- Joins a spraying drone's folding rotor arm to two frame beams and a landing leg. Outdoors, wet; 1,600 a year.
- Datum: the arm's axis at its joint face; x outward, z up.
- The rotor lifts 280 N at x = 636 mm.
- Beams: 20 × 65 mm box, 2.5 mm wall. Their centre lines cross at x = −31.5 and run back at 45° to each side; the beams start 40 mm from the crossing. M5 screws enter through their outer walls 60 mm along, at z = ±24. At two of the four corners, one more enters the beam on the −y side, 47 mm along, at z = 0.
- Arm: a 56 mm round end, cut flat at y = −14 as far as x = 38.5. It swings on a vertical 8 mm screw at y = 31; its hinge barrel is 42 mm high over the bushes.
- A lock collar on the arm screws back to x = 24. Its bore is 56 mm there and narrows outward at 3° a side.
- Leg: two M5 screws from above, at x = −39.6, y = ±22.5.
- Leads and a hose need a 24 mm passage on the axis.

The arm brings 280 N × 0.636 m = 178 N·m into this block, along with a hinge, a lock and two beam joints that must agree in position. I mill it from 6061-T6.

Two tenons, 14.5 mm thick and 59.5 mm high, reach 34 mm into the beams. They leave 0.5 mm of play for epoxy, and the tapped holes draw each tenon against the beam's outer wall.

A tongue fills the space beside the arm's flat, with 0.3 mm to spare. Its outside carries the collar's 3° cone, so tightening the collar pulls the joint faces together. Beside it, two lugs 8.6 mm thick hold the pivot screw, and 1 mm bevels lead the arm's barrel between them.

The middle is pocketed from below to save weight, under a 4 mm roof. The 24 mm bore runs through to the back, and its mouth at the joint is rounded to 0.7 mm so that the leads don't chafe. A 1.5 mm chamfer would reach 13.5 mm from the axis, but the slot between the lugs starts at 13.4 mm, which would leave a knife edge just where the leads bend as the arm folds. The round ends 12.7 mm from the axis and leaves a land 0.7 mm wide. The program leaves the land's edge toward the slot sharp, so it must be rounded off by hand on every block after milling.

CAD program (build123d, mm):

```python
"""Corner block."""

from math import acos, copysign, radians, sin, sqrt, tan
from build123d import *

CUT = Mode.SUBTRACT
X = Vector(1, 0, 0)
Z = Vector(0, 0, 1)
SIDES = (-1, 1)
ROOT2 = sqrt(2)
CLEAR = {2: 2.4, 3: 3.4, 4: 4.5, 5: 5.5, 6: 6.6}  # clearance holes, ISO 273
LEAD_IN, WIDE_LEAD_IN = 0.5, 1  # chamfers of the fits
MOTOR_X = 652
ARM_Z = 548
ARM_L = 636  # from the fold's pivot to the rotor's axis
ROOT_X = MOTOR_X - ARM_L / ROOT2
BEAM_W, BEAM_H, BEAM_WALL = 20, 65, 2.5
BEAM_X = 180
NODE = (BEAM_X - ROOT_X) * ROOT2  # where the beams' centre lines cross, along the arm
TENON_FROM, TENON_TO, TENON_PLAY, GLUE_LINE = 40, 74, 0.5, 0.1  # epoxy fills the play, which takes up the extrusion's tolerance
TENON_SCREW_AT, TENON_SCREW_Z = 60, 24
BLOCK_H, BLOCK_HALF = BEAM_H - 2 * BEAM_WALL - TENON_PLAY, 29
BLOCK_POCKET = (-55, -14, 17.5, 8.5, 4)  # from, to, half width, corner radius, roof
CABLE_BORE, CABLE_ROUND = 24, 0.7  # the round leaves a land beside the slot between the lugs; the land's edge at the slot is sharp here and must be rounded off by hand after milling
CLIP_X = 117
CLIP_SCREWS = 16
PIVOT_Y = 31
PIVOT_D = 8
LUG_R = 9
BARREL_H = 40
BUSH_FLANGE = (15, 1)
LUG_GAP = BARREL_H + 2 * BUSH_FLANGE[1] + 0.2
NECK_R, FLAT_Y, TONGUE_L = 28, -14, 37.5
CONE_FROM, CONE_ANGLE = 24, 3
FLAT_PLAY = 0.3
LEG_LEAN = 20
FOOT_R = 22
FOOT_X = 302
LEG_SLOPE = tan(radians(LEG_LEAN)) / ROOT2
SOCKET_Z = ARM_Z - BLOCK_H / 2
SOCKET_AT = (FOOT_X - LEG_SLOPE * (SOCKET_Z - FOOT_R) - ROOT_X) * ROOT2
SOCKET_SCREW_Y = 22.5


def outline(points, plane=Plane.XY):
    """A closed wire through (x, y) or (x, y, corner radius)."""
    corners, ends, edges = [Vector(*p[:2]) for p in points], [], []
    for k, (p, c) in enumerate(zip(points, corners)):
        a, b = (corners[k - 1] - c).normalized(), (corners[(k + 1) % len(points)] - c).normalized()
        r, half = p[2] if len(p) > 2 else 0, acos(max(-1, min(1, a.dot(b)))) / 2
        ends.append((c + a * r / tan(half), c + (a + b).normalized() * (r / sin(half) - r), c + b * r / tan(half)) if r else (c, None, c))
    for (start, middle, end), following in zip(ends, ends[1:] + ends[:1]):
        if middle is not None:
            edges.append(Edge.make_three_point_arc(start, middle, end))
        if (following[0] - end).length > 1e-6:
            edges.append(Edge.make_line(end, following[0]))
    return Wire(edges).transform_shape(plane.reverse_transform)


def inset(points, by):
    """The same outline, moved inward."""
    corners, out = [Vector(*p[:2]) for p in points], []
    sense = copysign(1, sum(a.cross(b).Z for a, b in zip(corners, corners[1:] + corners[:1])))
    for k, (p, c) in enumerate(zip(points, corners)):
        a, b = (c - corners[k - 1]).normalized(), (corners[(k + 1) % len(points)] - c).normalized()
        q = c + Z.cross(a + b) * (sense * by / (1 + a.dot(b)))
        out.append((q.X, q.Y, max(p[2] - by * sense * copysign(1, a.cross(b).Z), 0.5) if len(p) > 2 and p[2] else 0))
    return out


def both(half):
    """An outline that is symmetric about x = 0, from its right half."""
    return half + [(-p[0], *p[1:]) for p in half[::-1] if p[0]]


def rect(x0, x1, y0, y1, r=0):
    return [(x0, y0, r), (x1, y0, r), (x1, y1, r), (x0, y1, r)]


def pad(points, start, end, plane=Plane.XY, mode=Mode.ADD, draft=0):
    """Extrudes an outline between two heights over a plane; with draft it narrows toward the end."""
    wire = outline(points, plane.offset(start))
    if draft:
        return loft([Face(wire), Face(outline(inset(points, abs(end - start) * tan(radians(draft))), plane.offset(end)))], ruled=True, mode=mode)
    return extrude(Face(wire), abs(end - start), plane.z_dir * copysign(1, end - start), mode=mode)


def peg(at, d, length, way=Z, mode=Mode.ADD, draft=0):
    """A cylinder from a point along a direction; with draft it narrows on its way."""
    with Locations(Plane(at, z_dir=way)):
        if draft:
            return Cone(d / 2, d / 2 - length * tan(radians(draft)), length, align=(Align.CENTER, Align.CENTER, Align.MIN), mode=mode)
        return Cylinder(d / 2, length, align=(Align.CENTER, Align.CENTER, Align.MIN), mode=mode)


def bore(at, d, length, way=Z, draft=0):
    return peg(at, d, length, way, CUT, draft)


def mouth(at, d, way=Z, size=LEAD_IN):
    """The lead-in of a bore."""
    return bore(at, d + 2 * size, size, way, 45)


def spin(profile, mode=Mode.ADD, at=(0, 0, 0), way=Z):
    """Revolves a profile of (radius, height) about an axis."""
    seat = Plane(at, z_dir=way)
    return revolve(Face(outline(profile, Plane(at, seat.x_dir, -seat.y_dir))), Axis(at, way), mode=mode)


def cone_r(x):
    """Radius of the locking cone."""
    return NECK_R - (x - CONE_FROM) * tan(radians(CONE_ANGLE))


def on_beam(along, out, side):
    """A point of the corner block: along a beam from the node, and out from its centre line."""
    return NODE + (out - along) / ROOT2, side * (along + out) / ROOT2


TENON_T, TENON_OUT = BEAM_W - 2 * BEAM_WALL - TENON_PLAY, BEAM_W / 2 - BEAM_WALL - GLUE_LINE  # the screws draw each tenon against the beam's outer wall
TENON_HOLES = [((*on_beam(along, TENON_OUT, s), z), Vector(-1, -s, 0) / ROOT2) for s in SIDES
               for along, z in ((TENON_SCREW_AT, TENON_SCREW_Z), (TENON_SCREW_AT, -TENON_SCREW_Z), (BEAM_X - CLIP_X - CLIP_SCREWS, 0))]
FORK_SLOT = (-LUG_R - 1.5, 13.4)  # floor and inner wall of the slot between the lugs


def block_plan():
    def tenon(s):
        return [(*on_beam(BLOCK_HALF * ROOT2 - TENON_OUT, TENON_OUT, s), 8.5), (*on_beam(TENON_TO, TENON_OUT, s), 3), (*on_beam(TENON_TO, TENON_OUT - TENON_T, s), 3), (*on_beam(TENON_FROM - 5, TENON_OUT - TENON_T, s), 8.5)]
    top = PIVOT_Y + LUG_R
    return [(0, -BLOCK_HALF), (0, PIVOT_Y - LUG_R), (LUG_R, PIVOT_Y - LUG_R, 3), (LUG_R, top, LUG_R), (-12, top, 6), (-23, BLOCK_HALF, 8.5), *tenon(1), *tenon(-1)[::-1]]


start, end, half, r, roof = BLOCK_POCKET
with BuildPart() as part:
    spin([(0, 0), (NECK_R, 0), (NECK_R, CONE_FROM), (cone_r(TONGUE_L), TONGUE_L), (0, TONGUE_L)], way=X)  # the tongue
    pad(rect(0, TONGUE_L, FLAT_Y - FLAT_PLAY, NECK_R + 1), -NECK_R - 1, NECK_R + 1, mode=CUT)
    pad(block_plan(), -BLOCK_H / 2, BLOCK_H / 2)
    pad(rect(FORK_SLOT[1], 60, -LUG_GAP / 2, LUG_GAP / 2, 6.5), FORK_SLOT[0], 20, Plane.YZ, CUT)
    pad(rect(start, end, -half, half, r), -BLOCK_H / 2, BLOCK_H / 2 - roof, mode=CUT)
    bore((0, 0, 0), CABLE_BORE, 70, -X)
    fillet([e for e in part.edges().filter_by(GeomType.CIRCLE) if abs(e.radius - CABLE_BORE / 2) < 0.01 and abs(e.center().X) < 0.01], CABLE_ROUND)  # the leads bend over this mouth
    bore((0, PIVOT_Y, -BLOCK_H / 2), PIVOT_D, BLOCK_H)
    mouth((0, PIVOT_Y, BLOCK_H / 2), PIVOT_D, -Z)
    pad(both([(LUG_GAP / 2, LUG_R - WIDE_LEAD_IN), (LUG_GAP / 2 + WIDE_LEAD_IN, LUG_R)]), PIVOT_Y - LUG_R, PIVOT_Y + LUG_R, Plane.ZX, CUT)  # leads the knuckle into the fork
    for s in SIDES:
        tip = Plane((*on_beam(TENON_TO, 0, s), 0), (-1, s, 0), (1, s, 0))
        for t in SIDES:
            pad([(0, t * BLOCK_H / 2), (-WIDE_LEAD_IN, t * BLOCK_H / 2), (0, t * (BLOCK_H / 2 - WIDE_LEAD_IN))], -BEAM_W / 2, BEAM_W / 2, tip, CUT)
        bore((SOCKET_AT, s * SOCKET_SCREW_Y, -BLOCK_H / 2), CLEAR[5], BLOCK_H)
    for at, way in TENON_HOLES:
        bore(at, 5, TENON_T, way)

result = part.part
```
